When the handle of a breaker pole turns, this part pushes a plastic latch that closes the contacts. It turns in a hole at each end, and the hole centres stay 8.2 mm apart.

Sideways positions are from the pole's middle plane. The handle's drum reaches 4.5 mm to either side and has a 1.3 mm hole right through. The latch's face is at 4.8 mm; its 1.3 mm hole, flared at the mouth, is blind and ends at 2.0 mm. The cover comes down to 6.5 mm over both.

With the switch on, the link carries about 17 N in compression. If a contact has welded, it must hold the handle back from off. Handle and crank levers are 9.7 and 3.9 mm, so a 25 N pull then loads it with 62 N and a 100 N shove with 249 N. Everything is laid in from the cover's side. It has to last 4,000 operations, and we build 1,000,000 a year.

Both holes open toward the cover, so a single wire with two legs bent the same way drops straight in. The cover then keeps it there with 0.2 mm of play, and no clip or head is needed.

The wire is 1.2 mm spring steel, 0.1 mm under the holes. The load runs beside the latch, not through it, so the bend is the weak place. At 62 N and 1.5 mm from the link's line, 62 x 1.5 / 0.17 mm³ = 550 MPa. Soft steel wire would bend there; spring wire holds. The shove's 249 N would give about 2,200 MPa and may bend it; to be tested.

The legs differ. The long one, 9.5 mm, bears over 8 mm of the drum, so the play lets it tilt by only about 0.7°. The short one, 3.6 mm, ends 0.1 mm above the floor of the latch's blind hole. Both bends have a 1.5 mm radius on the wire's centre line.

CAD program (FreeCAD, mm):

```python
"""Link. X runs from the long leg's axis to the short leg's, and Z toward the cover.

Z = 0 is the wire's centre line between the bends, 5.7 mm from the pole's middle plane.
"""

from math import cos, dist, radians, sin

import FreeCAD as App
import Part
from FreeCAD import Vector


def polar(centre, r, angle):
    return centre[0] + r * cos(radians(angle)), centre[1] + r * sin(radians(angle))


HEIGHT = 88
MID = HEIGHT / 2
AXLE = (-57.5, MID)
CRANK_R = 4.5
CRANK_OFF = 12
LINK_D = 1.2
LINK_BEND = 1.5
LINK_LEGS = (9.5, 3.6)
CRANK, KNEE = polar(AXLE, CRANK_R, CRANK_OFF), (-51.5, 36.9)
LINK_L = dist(CRANK, KNEE)

X, Y, Z = Vector(1, 0, 0), Vector(0, 1, 0), Vector(0, 0, 1)


def rod(start, direction, length):
    return Part.makeCylinder(LINK_D / 2, length, start, direction)


def bend(start, direction, centre):
    """A quarter turn about Y, from a round section at start."""
    section = Part.Face(Part.Wire(Part.Circle(start, direction, LINK_D / 2).toShape()))
    return section.revolve(centre, Y, 90)


long_leg = rod(Vector(0, 0, -LINK_LEGS[0]), Z, LINK_LEGS[0] - LINK_BEND)
first_bend = bend(Vector(0, 0, -LINK_BEND), Z, Vector(LINK_BEND, 0, -LINK_BEND))
span = rod(Vector(LINK_BEND, 0, 0), X, LINK_L - 2 * LINK_BEND)
second_bend = bend(Vector(LINK_L - LINK_BEND, 0, 0), X, Vector(LINK_L - LINK_BEND, 0, -LINK_BEND))
short_leg = rod(Vector(LINK_L, 0, -LINK_LEGS[1]), Z, LINK_LEGS[1] - LINK_BEND)

result = long_leg.multiFuse([first_bend, span, second_bend, short_leg]).removeSplitter()
Part.show(result)
```
